- Closes the underside of a spraying drone's front body casting and carries the wet units below it.
- Datum: aircraft centre; x right, y forward, mm.
- Casting's rim: (±188,160), (±219,192), (±182,294), (±117,384), (±42,400).
- M4 rim bosses: (±178,292), (±115,380), (±42,394.5), (±80,164.5).
- M5 leg screws pass at (±148,165), (±205,185), (±185,268); a leg brings 650 N on landing.
- M4 threads needed for pumps at x ±62 and ±130, y 233 and 307; meter (±25,298); manifold (±18,192). M6 for an aerial at (-122,350).
- Grommets for 12 mm holes in 2 mm sheet: (0,176), (±36,176), (150,285), (±49,214), (±18,212), (8,240), (30,242).
- Hands need a 190 x 48 mm opening round (0,349). Its cover's M3 standoffs: (±100,349), (±50,320), (±50,378).
- Drain valves, 6 mm: (±36,294), straight below two screws of the power board inside the casting; with the valves pulled, a key must reach those screws through the holes.
- Spray, hosing; 2,000 a year.

The grommets settle the thickness at 2 mm. That is too thin to tap for M4, so the threads come from self-clinching nuts pressed into 5.4 mm holes, and into one of 8.7 mm for the aerial. The plate stays flat, so I can use 6061-T6 without worrying about cracks at a bend.

It is laser cut in one pass: the outline, 45 round holes and the window. No tool has to be paid for, and a port can move if a pump changes. The outline follows the casting's rim exactly, so the edge can be bedded in sealant all round. The window has 12 mm corners. The cover's six standoffs are pressed in too, in 4.2 mm holes. M3 standoffs of this kind need about 6 mm from their centres to an edge, or the edge bulges and grips them less. The brief's places leave only 5 mm to the window, so I have set all six 1 mm further out, at (±101,349), (±50,319) and (±50,379). I ask the cover's designer to move its screw holes, and those in its seal, out by the same 1 mm before the plate is made. The drone's rear plate takes the same cover, so its standoffs must move out with them.

Rim screws get 4.5 mm holes and leg screws 5.5 mm, half a millimetre over their threads, which takes up the casting's scatter. The leg screws clamp the plate between leg and casting, so landing loads press through it and don't bend it. Anodising protects it against spray.

CAD program (CadQuery, mm):

```python
"""Front belly plate."""

from math import hypot, radians, tan
import cadquery as cq

FRAME_H = 70
DRAFT = 1.5
FRAME_Y = 160
CORNER_ROOT = (205, 230, 35)
CORNER_SWEEP = 20
END_ROOT = (0, 395, 35)
END_RISE = 9
FRAME_PLAN = [(188, FRAME_Y), (219, 192), (182, 294), (117, 384), (42, 400)]
BELLY_T = 2
BELLY_SPOTS = [(178, 292), (115, 380), (42, 394.5)]
LEG_SPOTS = [(148, 165), (205, 185), (185, 268)]
HATCH_Y, WINDOW_L, WINDOW_W, HATCH_PITCH, DRAIN_D = 349, 190, 48, 100, 6  # under each power board
STANDOFF_D, STANDOFF_EDGE = 4.2, 6  # pressed in any nearer to the window, a standoff would bulge its edge
CLINCH = {4: (5.4, 7.9, 2), 6: (8.7, 11, 4)}  # self-clinching nuts: hole, body, height
BOARD_Y = 328
BOARD_HOLES = [(i * 36, j * 34) for i in (1, -1) for j in (1, -1)]
BELLY_PORT = 12
RISER_PORT, PUMP_LEAD_PORT = (150, 285), (49, 214)
SENSOR_PORTS = {"Obstacle radar": (18, 212), "Height radar": (-18, 212), "Flow signal": (8, 240), "Camera": (30, 242)}
MANIFOLD_Y = 176
MANIFOLD_PITCH = 36
MANIFOLD_FOOT = 16
PUMP_AT = (96, 285)
PUMP_FEET = [(i * 34, y) for i in (1, -1) for y in (-52, 22)]
METER_FEET = [(25, 13), (-25, 13)]


def slope(angle):
    return tan(radians(angle))


def both_sides(points):
    return [(side * x, y) for x, y in points for side in (1, -1)]


def wall(a, b, lean=0.0):
    """The face over the line a to b of a plan that runs anticlockwise, leaning in at the top."""
    x, y = b[1] - a[1], a[0] - b[0]
    length = hypot(x, y)
    return cq.Plane(origin=(*a, 0), normal=(x / length, y / length, slope(lean)))


def beyond(face):
    """All that lies outside a face of the frame."""
    return cq.Workplane(face).rect(1200, 1200).extrude(600)


def frame_skin():
    a, b, c, d, e = FRAME_PLAN
    end = cq.Plane(origin=END_ROOT, normal=(0, 1, slope(END_RISE)))
    corner = cq.Plane(origin=CORNER_ROOT, normal=(1, slope(CORNER_SWEEP), 0))
    skin = (
        cq.Workplane("XY", origin=(0, FRAME_Y, 0))
        .box(600, 300, FRAME_H, centered=(True, False, False))
        .cut(beyond(end))
    )
    for face in (wall(a, b, DRAFT), corner, wall(c, d, DRAFT), wall(d, e, DRAFT)):
        outside = beyond(face)
        skin = skin.cut(outside).cut(outside.mirror("YZ"))
    return skin.edges().filter(lambda edge: 1 < edge.Center().z < FRAME_H - 1).fillet(3)


belly_spots = both_sides([*BELLY_SPOTS, (80, FRAME_Y + 4.5)])
PUMP_SPOTS = [(x + i, y + j) for x, y in both_sides([PUMP_AT]) for i, j in PUMP_FEET]
METER_SPOTS = [(x, PUMP_AT[1] + y) for x, y in METER_FEET]
MANIFOLD_SPOTS = both_sides([(MANIFOLD_PITCH / 2, MANIFOLD_Y + MANIFOLD_FOOT)])
UNIT_SPOTS = MANIFOLD_SPOTS + PUMP_SPOTS + METER_SPOTS  # all that is wet is screwed on from below
HOSE_PORTS = [(x, MANIFOLD_Y) for x in (MANIFOLD_PITCH, 0, -MANIFOLD_PITCH)] + [RISER_PORT]
RADIO_SPOT = (-122, 350)  # a radio aerial hangs under each end
HATCH_SPOTS = both_sides(
    [(WINDOW_L / 2 + STANDOFF_EDGE, HATCH_Y)]
    + [(HATCH_PITCH / 2, HATCH_Y + side * (WINDOW_W / 2 + STANDOFF_EDGE)) for side in (1, -1)]
)
DRAINS = [(x, BOARD_Y + y) for x, y in BOARD_HOLES if y < 0]  # a key reaches the board's two inner screws through them once their valves are pulled

hatch_window = (
    cq.Workplane("XY", origin=(0, HATCH_Y, 0))
    .rect(WINDOW_L, WINDOW_W)
    .extrude(-BELLY_T)
    .edges("|Z")
    .fillet(12)
)

plate = (
    cq.Workplane("XY")
    .add(frame_skin().faces("<Z").wires().vals())
    .toPending()
    .extrude(-BELLY_T)
    .cut(hatch_window)
)

bores = [
    (4.5, belly_spots),
    (5.5, both_sides(LEG_SPOTS)),
    (DRAIN_D, DRAINS),
    (STANDOFF_D, HATCH_SPOTS),
    (CLINCH[4][0], UNIT_SPOTS),
    (CLINCH[6][0], [RADIO_SPOT]),
    (BELLY_PORT, HOSE_PORTS + both_sides([PUMP_LEAD_PORT]) + list(SENSOR_PORTS.values())),
]
for d, spots in bores:
    plate = plate.cut(cq.Workplane("XY").pushPoints(spots).circle(d / 2).extrude(-BELLY_T))

result = plate
```
